A robot's round base is open underneath. This piece closes it and holds the power board and two cable clips. The datum is the bench surface and the base's vertical axis.

- The drum is 168 mm across inside. Four bosses end 5.4 mm above the bench, at radius 78, 45° and every 90°, with pilots for 2.9 mm tapping screws from below.
- Screw heads 2.4 mm high need room above the bench.
- The board is 84 × 60 × 1.6 mm. Its underside is 11 mm up, with holes at (±38, −12) and (±38, 40), for 2.9 × 9.5 tapping screws.
- Two clips with 2 mm feet also sit 11 mm up, with screws of the same kind at (62.5, 0) and (47.5, 0).
- It carries the board and the light pull of two moving cables. Dry, indoors.
- Needed: 50 a year.

Almost nothing loads this floor, so the screws decide its sizes. It's a PETG print, flat on the bed with its posts upward, and needs no supports.

The disc is 167.7 mm across, 0.3 mm less than the drum, with a small lead-in at its upper edge. It's 2.4 mm thick and lies from 3 to 5.4 mm above the bench. That leaves 3 mm for screw heads of 2.4 mm.

Six posts of 7 mm rise to 11 mm: four for the board and two for the clips. Their 2.3 mm pilots run on through the floor, which gives 8 mm of depth. A 9.5 mm screw through the 1.6 mm board uses 7.9 mm of it, so the point stays inside. A blind hole in the 5.6 mm post alone would be too short.

Two further holes of 14 mm go through the disc.

The model, in CadQuery:

```python
"""Base floor."""

from math import cos, radians, sin
import cadquery as cq

RUN = 0.3
LEAD_IN = 0.5
CLEARANCE = {3: 3.4, 4: 4.5, 5: 5.5, 6: 6.6}
CLIP = (4, 8, 7.5)  # cable, width, from the cable to the screw
TAPPING_PILOT = 2.3
DRUM_R = 88
DRUM_WALL = 4
FLOOR_Z, FLOOR_THICK, FLOOR_SCREW_R = 3, 2.4, 78
BOARD_Z = 11
BOARD_HOLES = (76, 52)
BOARD_AT = (0, 14)
FLOOR_CLIPS = {"shoulder": (70, 0, -90), "arm": (55, 0, -90)}


def polar(r, angle):
    return r * cos(radians(angle)), r * sin(radians(angle))


def circle_of(r, count, start=0):
    return [polar(r, start + 360 * k / count) for k in range(count)]


def square_of(width, height=None, at=(0, 0)):
    return [(at[0] + sx * width / 2, at[1] + sy * (height or width) / 2) for sx, sy in ((-1, -1), (1, -1), (1, 1), (-1, 1))]


def clip_screw(clip):
    x, y, angle = clip
    dx, dy = polar(CLIP[2], angle - 90)
    return x + dx, y + dy


FLOOR_SCREWS = circle_of(FLOOR_SCREW_R, 4, 45)
BOARD_SCREWS = square_of(*BOARD_HOLES, BOARD_AT)


def make_base_floor():
    posts = BOARD_SCREWS + [clip_screw(clip) for clip in FLOOR_CLIPS.values()]
    floor = (
        cq.Workplane("XY", origin=(0, 0, FLOOR_Z))
        .circle(DRUM_R - DRUM_WALL - RUN / 2)
        .extrude(FLOOR_THICK)
        .faces(">Z")
        .edges()
        .chamfer(LEAD_IN)
    )
    bosses = (
        cq.Workplane("XY", origin=(0, 0, FLOOR_Z + FLOOR_THICK))
        .pushPoints(posts)
        .circle(7 / 2)
        .extrude(BOARD_Z - FLOOR_Z - FLOOR_THICK)
    )
    return (
        floor.union(bosses)
        .copyWorkplane(cq.Workplane("XY", origin=(0, 0, BOARD_Z)))
        .pushPoints(posts)
        .hole(TAPPING_PILOT)
        .pushPoints(FLOOR_SCREWS)
        .hole(CLEARANCE[3])
        .pushPoints([(0, 62), (0, -62)])
        .hole(14)
    )


result = make_base_floor()
```
